- Holds one wheel's micro servo under the base plate of a small robot, shaft level and pointing outward.
- Datum: underside of the base, and the middle of the servo's case.
- Servo case 22.3 × 11.8, its centre 6.25 below the base, its shaft 5.25 ahead of the middle. Flange 32.3 long and 2.4 thick, with two 2.2 holes 28 apart on the case's centre line.
- Base: 3 thick, with slots 10.3 × 3.2 centred 16.5 to each side.
- The tyre starts 9.6 outboard of the flange's outer face. The floor is 36.25 below the base.
- The servo goes in shaft first from the robot's middle and must come out again with hand tools.
- Loads: 10 N sideways at the foot of the wheel, 35 below the base; or 27 N up at the wheel, 12 outboard of this piece.
- 400 a year, used indoors.

The sideways knock sets the joint: 10 × 35 = 350 N mm where the piece meets the base. Two glued tabs, each 10 × 3, have a section modulus of 30 mm³ and see 12 MPa on average, or 15 in the one nearer the shaft, against roughly 23 for thin MDF. So 3 mm MDF will do, laser-cut.

The socket is 23 × 12.5 and open at the top, where the base closes it. That keeps the servo close under the base and leaves 5.5 mm of wood below it. Two 2.4 holes take M2 screws through the flange, which lies on the inner face, so the servo can be unbolted and drawn back inward.

Only 1.3 mm of wood remains between each screw hole and the socket. The servo's hole pitch fixes that, and the clamped flange covers it. Shoulders 2 mm wide outside the tabs seat on the base, and the tabs' tips are chamfered to find their slots.

The part in FreeCAD (millimetres):

```python
"""Servo plate. Hangs under the base, which closes the servo's socket; the origin lies on the base's underside."""

import FreeCAD as App
import Part
from FreeCAD import Vector

SHEET = 3
TAB_LEAD = 0.6  # chamfer that finds the slot
M2_HOLE = 2.4
FLANGE_HOLES = 28
SOCKET_L, SOCKET_W = 23, 12.5  # socket for a 9 g servo
PLATE_H, PLATE_R, PLATE_TAB, PLATE_SHOULDER = 18, 3, 10, 2
SIDES = (-1, 1)

tab_in = SOCKET_L / 2
tab_out = tab_in + PLATE_TAB
plate_end = tab_out + PLATE_SHOULDER

half = [
    (tab_in, -SOCKET_W),
    (tab_in, SHEET - TAB_LEAD),
    (tab_in + TAB_LEAD, SHEET),
    (tab_out - TAB_LEAD, SHEET),
    (tab_out, SHEET - TAB_LEAD),
    (tab_out, 0),
    (plate_end, 0),
    (plate_end, -PLATE_H),
]
outline = [Vector(x, y, 0) for x, y in half] + [Vector(-x, y, 0) for x, y in reversed(half)]
plate = Part.Face(Part.makePolygon(outline + outline[:1])).extrude(Vector(0, 0, SHEET))

corners = [
    e for e in plate.Edges
    if abs(e.CenterOfMass.y + PLATE_H) < 0.01 and abs(e.CenterOfMass.z - SHEET / 2) < 0.01
]
plate = plate.makeFillet(PLATE_R, corners)

for side in SIDES:
    plate = plate.cut(Part.makeCylinder(M2_HOLE / 2, SHEET + 2, Vector(side * FLANGE_HOLES / 2, -SOCKET_W / 2, -1)))

result = plate
Part.show(result)
```
